Every coated panel, cover and door of a machine must be earthed. The sheets are 1.5 to 3 mm steel, too thin for a reliable thread. Design one earthing point that suits them all.

- It is fixed for good to the inside of the sheet and must conduct to it.
- It takes an M5 x 8 screw, a ring terminal 10 mm across and 1 mm thick, and a serrated washer 0.6 mm thick.
- The screw must not press on the sheet or mark its visible side.
- The contact face must stay bare when the sheet is powder coated.
- In the tightest place it sits in a 33 x 33 mm opening. Two ring nuts, 29 mm across and 5 mm thick, lie on the same sheet there, with their middles 26 mm to either side of its own and 17 mm above it.
- The wire is 4 mm², behind a 25 A breaker.
- Twelve a machine, 600 a year.

A thick steel pad welded to the sheet gives both the thread and the conducting path. It is laser-cut from 8 mm S235, then drilled and tapped M5.

The screw's length sets the thickness. Of its 8 mm, terminal and washer take 1.6 mm, so 6.4 mm enter the pad. That is more than one diameter of thread, and the tip still stops 1.6 mm short of the sheet. The hole can therefore go straight through, which is easier to tap than a blind one.

The pad is 25 mm square with 4 mm corners. It leaves 4 mm all round in the tightest opening, but its upper corners pass the ring nuts there by only 1 mm. The weld is therefore two 10 mm runs, at the middle of the upper and lower edges, and stays off the corners. A flat ring of 7.5 mm is left outside the terminal, so a simple round mask covers the contact area during coating. The steel path is far larger than the 4 mm² wire. One size for all twelve places means one cutting program and one drilling jig.

The part in OpenSCAD (millimetres):

```openscad
// Earth tab.

$fn = 96;

earth_tab = [25, 25, 8];
corner_r = 4;
hole_d = 5;
eps = 0.01;

// A plate that stands on z = 0.
module plate(size, radius) {
    linear_extrude(size[2])
        offset(r = radius)
            square([size[0] - 2 * radius, size[1] - 2 * radius], center = true);
}

difference() {
    plate(earth_tab, corner_r);
    translate([0, 0, -eps])
        cylinder(d = hole_d, h = earth_tab[2] + 2 * eps);
}
```
